The top of a robot's upper arm has a large opening through which we fit screws and cables at the elbow joint. It needs a lid. Take the joint's axis as datum, x forward and z up the arm.

The opening is round, 90 mm in radius about the axis, and runs on down to z −106 at a half width of about 86 mm. Round it the arm has a flat milled pad, 106 mm in radius at the top and ending at z −126, where it is ±99 mm wide. The pad's rim is solid and can be tapped anywhere.

A grease nipple lies deep behind x −72, z 30. Service staff must reach it without taking the lid off, and we stock rubber plugs for 18 mm holes. The lid keeps out chips and hands, and someone will lean on it with 500 N. It doesn't have to be watertight. 1,200 a year.

A flat opening on a flat pad needs only a flat plate, so I laser-cut it from S235, deburr and paint it. No tooling is needed for 1,200 a year.

The outline follows the pad about 1 mm inside its edge: 105 mm in radius at the top, down to z −125. A small error in the casting then doesn't leave the sheet overhanging.

The thickness is 3.04 mm. Taken as a disc of 90 mm radius resting on its rim, it gives about 0.4 mm under 500 N in the middle.

Ten 5.5 mm holes take M5 screws. They lie on the rim between opening and edge, four round the top and six along the sides and bottom.

An 18 mm hole straight in front of the nipple lets the grease gun through, and the stock plug closes it. The hole is off centre, so it also shows which way round the lid goes.

CAD program (CadQuery, mm):

```python
"""Arm upper cover.

The joint's axis runs through the origin. x is forward, and y is up the arm, which the brief calls z.
The outer face lies at z = 0, and z points into the arm.
"""

import math
import cadquery as cq


def polar(radius, angle):
    return radius * math.cos(math.radians(angle)), radius * math.sin(math.radians(angle))


SHEET = 3.04
J3_PORTS = [polar(78, 157.5)]
TOP_COVER_SPOTS = [(side * x, z) for side in (1, -1) for x, z in (polar(98, 70), polar(98, 22), (97, -55), (63, -115), (91, -113))]
GREASE_PORT_D = 18

plate = (
    cq.Workplane("XY")
    .moveTo(105, 0)
    .threePointArc((0, 105), (-105, 0))
    .lineTo(-105, -98)
    .lineTo(-98, -125)
    .lineTo(98, -125)
    .lineTo(105, -98)
    .close()
    .extrude(SHEET)
)
plate = plate.edges("|Z").edges("<Y").fillet(8)
plate = plate.edges("|Z").edges(cq.selectors.BoxSelector((-106, -99, -1), (106, -97, SHEET + 1))).fillet(30)

result = (
    plate.faces(">Z")
    .workplane(origin=(0, 0, 0))
    .pushPoints(TOP_COVER_SPOTS)
    .hole(5.5)
    .pushPoints(J3_PORTS)
    .hole(GREASE_PORT_D)
)
```
